Five linkages in an unmanned aircraft each join a servo arm to a lever whose ball centres are 150 mm apart. The member between the two ball links has to push and pull alike, and its length must be adjustable at assembly. Measured from its ball's centre, each link's end face lies at 22 mm, with an M4 thread running 13 mm deep into it. An M4 jam nut, 3.2 mm thick, locks each link. The servo's peak torque of 11 N m acts on a 44 mm arm that swings up to 43° from square, which gives up to 360 N either way. Four of the linkages hang in the open airstream, in rain and grit. That makes 200 a year.

Pushing is the harder case, because a thin rod buckles before it breaks. I take 4 mm stainless rod, the size the links' thread asks for. Over 150 mm between balls it buckles at π² × 193,000 × 12.57 / 150² = 1,060 N, nearly three times the greatest load. In the M4 thread 360 N gives about 41 MPa. Stainless needs no coating that a thread would cut through.

The rod is 128 mm long. Each end then stops 11 mm from its ball's centre and has 11 mm of thread in the link, with 2 mm left before the bottom for adjustment inward.

It is cut from stock and threaded at both ends. The 0.5 mm chamfers start the threads. Turning a link before it is screwed to its lever sets the length, and the jam nut holds it.

CAD program (CadQuery, mm):

```python
"""Pushrod."""

import math
import cadquery as cq

SERVO_Y = 150
SERVO_Z = -12
ARM = 44
HORN = 60
ROD_GRIP = 11

PUSHROD = math.hypot(SERVO_Y, HORN - ARM + SERVO_Z) - 2 * ROD_GRIP


def shaft(d, length):
    return cq.Workplane("XY").circle(d / 2).extrude(length).faces("<Z or >Z").edges().chamfer(0.5)


result = shaft(4, PUSHROD)
```
